- Front frame of a plug-in fan module: it guards the inlet, holds the fan and carries a folding pull handle.
- Datums: bay floor, bay middle, fan inlet face.
- Bay: 84.8 mm wide, 83.4 mm high.
- Fan: 80 mm square, 450 g, centred 40.1 mm above the floor. Holes at 71.5 mm spacing; M3 screws come from behind.
- Handle: shuts against the guard's front, 17 mm ahead of the fan. It turns on two rivets with 2 mm tails, 11.5 mm ahead of the fan and 6.5 mm up. Its legs lie 38 to 40.8 mm from the middle and pass the front below 16 mm. Opened about 60°, their top edges stop against the front, 17 mm up.
- The handle's M3 thumbscrew is on the middle, 73 mm up.
- Handle claws dip 1 mm into the floor, so the module must not rise that far.
- At least 45% of the fan's 80 mm square open; no 6 mm rod may pass.
- Visible, indoors. 30,000 a year.

One piece of 0.8 mm steel does all three jobs. It is a U, 83.6 mm wide, whose front stands ahead of the fan and whose sides reach back towards it. Two tabs fold inward at opposite corners and meet the fan's face. Their extruded, tapped collars take the through screws, and a third collar takes the thumbscrew, so there are no loose nuts.

The guard is 83 mm high. That leaves 0.4 mm under the bay roof, less than the claws' 1 mm, so the claws stay hooked.

The front has 156 hexagons, 5 mm across flats at 6 mm pitch. They open about 3,380 mm², or 53% of the fan's square. The 16 mm space behind them lets the air spread before the blades. Two notches, 17 mm high, let the handle's legs through.

At 30,000 a year it comes from a progressive die. The 1 mm webs are wider than the sheet is thick, which suits piercing. Black powder coat finishes it; the three threads are plugged meanwhile. The pivot holes are pierced at 2.3 mm, which a coat of 0.08 mm narrows to about 2.14 mm, so the rivets' 2 mm tails still enter. Holes of 2 mm would close to about 1.84 mm, too tight for them.

The part in FreeCAD (millimetres):

```python
"""Fan guard. x = 0 is the bay's middle and z = 0 its floor; the fan's inlet face is at y = -19, and the guard stands in front of it, toward -y."""

import math
import FreeCAD as App
import Part
from FreeCAD import Vector


def rise(pitch):
    return round(pitch * math.sin(math.radians(60)), 2)


THIN = 0.8
T = 1.2
ROW_PITCH = 84.6
GUARD_Y, GUARD_W, GUARD_H, GUARD_CUT, HONEYCOMB = -36, 83.6, 80.6, 17, (5, 6)
GUARD_TOP = ROW_PITCH - T - 0.4  # close under the bay's roof, so that the handle's claws can't lift out of the floor
FAN_HOLES = {60: 50, 80: 71.5}
FAN_Y = -19
FAN_Z = 40.1
PULL_PIVOT = (-30.5, 6.5)
PULL_PIVOT_HOLE = 2.3  # powder coat narrows it to about 2.14, for the rivets' 2 mm tails
PULL_SCREW_Z = 73
PULL_LEG = (38, 40.8)


def collar(origin, direction, t=T, high=1.1, d=3):
    """Extruded and tapped hole: the collar and its bore, both from the sheet's far face."""
    return (
        Part.makeCylinder((d + t) / 2, t + high, origin, direction),
        Part.makeCylinder(d / 2, t + high, origin, direction),
    )


def honeycomb(mesh, half, z, keep):
    """Middles of the hexagons that lie within x = +-half and z, outside the rectangle keep."""
    pitch = mesh[1]
    count = int(half / pitch) + 1
    spots = [
        ((i + k % 2 / 2) * pitch, z[0] + k * rise(pitch))
        for k in range(int((z[1] - z[0]) / rise(pitch)) + 1)
        for i in range(-count, count)
    ]
    (x0, x1), (z0, z1) = keep
    return [(u, v) for u, v in spots if abs(u) <= half and not (x0 < u < x1 and z0 < v < z1)]


def fillet_upright(solid, radius, corners):
    """Fillet the upright edges that stand at the (x, y) corners."""
    edges = [
        e
        for e in solid.Edges
        if any(math.hypot(e.CenterOfMass.x - x, e.CenterOfMass.y - y) < 1e-4 for x, y in corners)
    ]
    return solid.makeFillet(radius, edges)


half, lip = GUARD_W / 2, FAN_Y - 2 * THIN

# Front and side walls, bent from one sheet
guard = Part.makeBox(GUARD_W, lip - GUARD_Y, GUARD_TOP, Vector(-half, GUARD_Y, 0))
guard = fillet_upright(guard, 2 * THIN, [(-half, GUARD_Y), (half, GUARD_Y)])
inside = Part.makeBox(
    GUARD_W - 2 * THIN, lip - GUARD_Y - THIN, GUARD_TOP, Vector(-half + THIN, GUARD_Y + THIN, 0)
)
inside = fillet_upright(inside, THIN, [(-half + THIN, GUARD_Y + THIN), (half - THIN, GUARD_Y + THIN)])
guard = guard.cut(inside)

# Tabs for the fan's screws, at two opposite corners of the fan
fan_x, fan_z = FAN_HOLES[80] / 2, FAN_Z - FAN_HOLES[80] / 2
tab_start, tab_w = Vector(31, lip - 3, fan_z - 8.6 / 2), half - 31
tab_depth = FAN_Y - (lip - 3)
tab = Part.makeBox(tab_w, tab_depth, 8.6, tab_start)
tab = fillet_upright(tab, 2 * THIN, [(half, FAN_Y)])
tab_inside = Part.makeBox(tab_w - THIN, tab_depth - THIN, 8.6, tab_start)
tab_inside = fillet_upright(tab_inside, THIN, [(half - THIN, FAN_Y - THIN)])
boss, bore = collar(Vector(fan_x, FAN_Y, fan_z), Vector(0, -1, 0), THIN, 1)
tab = tab.cut(tab_inside).fuse(boss).cut(bore)
guard = guard.fuse(tab).fuse(tab.rotated(Vector(0, 0, FAN_Z), Vector(0, 1, 0), 180)).removeSplitter()

# the handle's legs pass here
leg_x = PULL_LEG[0] - 0.6
leg = Part.makeBox(half - leg_x, 2 * THIN, GUARD_CUT, Vector(leg_x, GUARD_Y, 0))
guard = guard.cut(leg).cut(leg.mirror(Vector(0, 0, 0), Vector(1, 0, 0)))

# Handle's pivot holes in the side walls
pivots = Part.makeCylinder(PULL_PIVOT_HOLE / 2, 2 * (half + 1), Vector(-half - 1, *PULL_PIVOT), Vector(1, 0, 0))
guard = guard.cut(pivots)

# Handle's screw
boss, bore = collar(Vector(0, GUARD_Y, PULL_SCREW_Z), Vector(0, 1, 0), THIN, 1)
guard = guard.fuse(boss).cut(bore).removeSplitter()

# Air openings
spots = honeycomb(HONEYCOMB, 33.5, (5, 74), ((-7, 7), (PULL_SCREW_Z - 7, GUARD_H)))
radius = HONEYCOMB[0] / math.sqrt(3)
corners = [
    Vector(radius * math.sin(math.radians(60 * i)), GUARD_Y - 1, radius * math.cos(math.radians(60 * i)))
    for i in range(6)
]
hexagon = Part.Face(Part.makePolygon(corners + corners[:1])).extrude(Vector(0, THIN + 2, 0))
vents = Part.makeCompound([hexagon.translated(Vector(x, 0, z)) for x, z in spots])
guard = guard.cut(vents)

result = guard
Part.show(result)
```
